Six flat 125 W heaters, 64 x 280 mm, stand upright against the side walls of a stainless vacuum chamber with 3.4 mm walls, and each needs a part beneath it that leads its heat over the side wall and round to roof and floor, with shelves at up to 200 °C; that makes 2,400 a year. The chamber is 311.8 mm square outside with 8.4 mm corner radii, and from each heater's centre there is 69 mm free to the nearest rib or end plate on either side. M4 studs with 5.5 mm weld collars stand on the side wall 65 mm above and below that centre, and on roof and floor 50 mm from the chamber's middle plane, where a 35 mm pipe also rises from the roof; two of the parts carry a welded 6.35 mm bulb pocket, 38 mm from the heater's centre line.

Stainless steel spreads heat poorly, so the part is soft aluminium 1050, which conducts well, bends easily and can be welded to a bulb pocket. At 2.28 mm thick it carries about (220 x 2.28) / (16 x 3.42) = 9 times as much heat along the wall as the steel does.

It is laser cut and bent into a U that fits over the chamber's full height. The flanges stop 25 mm short of the middle plane, which clears the 35 mm pipe by 7.5 mm, so one shape serves all six places. A width of 124 mm leaves at least 7 mm to each rib.

The side has two 6.5 mm holes, which clear the studs' weld collars. The flanges have open slots of the same width, so the U slides on from the side past the studs on roof and floor. Those studs matter: at 200 °C the aluminium outgrows the chamber by about 0.4 mm over its height, and the flanges must be held down to keep contact.

The part in FreeCAD (millimetres):

```python
"""Spreader.

The origin is at the heater's centre, on the outer face of the chamber's side wall.
x runs along the chamber, y points up and z away from the chamber.
"""

import FreeCAD as App
import Part
from FreeCAD import Vector

BORE = 305
WALL = 3.42
OUT = BORE / 2 + WALL
RIB_H = 30
JACKET = OUT + RIB_H  # half the room inside the insulation
HEATER_STUDS = (-65, 65)
SPREADER_T, SPREADER_W, SPREADER_TIP, SPREADER_STUD, STUD_CLEAR = 2.28, 124, 25, 50, 6.5


def round_bends(shape, z, r):
    """Round the two bend edges that run along x at height z."""
    edges = [
        e for e in shape.Edges
        if abs(e.CenterOfMass.x) < 1e-4 and abs(e.CenterOfMass.z - z) < 1e-4
    ]
    return shape.makeFillet(r, edges)


tip = SPREADER_TIP - OUT
outer = OUT + SPREADER_T
section = [
    (-outer, tip), (-outer, SPREADER_T), (outer, SPREADER_T), (outer, tip),
    (OUT, tip), (OUT, 0), (-OUT, 0), (-OUT, tip),
]
points = [Vector(-SPREADER_W / 2, y, z) for y, z in section]
profile = Part.Face(Part.makePolygon(points + points[:1]))
spreader = profile.extrude(Vector(SPREADER_W, 0, 0))
spreader = round_bends(spreader, SPREADER_T, 2 * SPREADER_T)
spreader = round_bends(spreader, 0, SPREADER_T)

cuts = [
    Part.makeCylinder(STUD_CLEAR / 2, 3 * SPREADER_T, Vector(0, y, -SPREADER_T))
    for y in HEATER_STUDS
]

# open slots, so that it slides on from the side
slot_end = SPREADER_STUD - OUT
slot_start = tip - STUD_CLEAR / 2
slot = Part.makeBox(
    STUD_CLEAR, 2 * JACKET, slot_end - slot_start,
    Vector(-STUD_CLEAR / 2, -JACKET, slot_start),
)
slot = slot.fuse(
    Part.makeCylinder(STUD_CLEAR / 2, 2 * JACKET, Vector(0, -JACKET, slot_end), Vector(0, 1, 0))
).removeSplitter()
cuts.append(slot)

result = spreader.cut(cuts).removeSplitter()
Part.show(result)
```
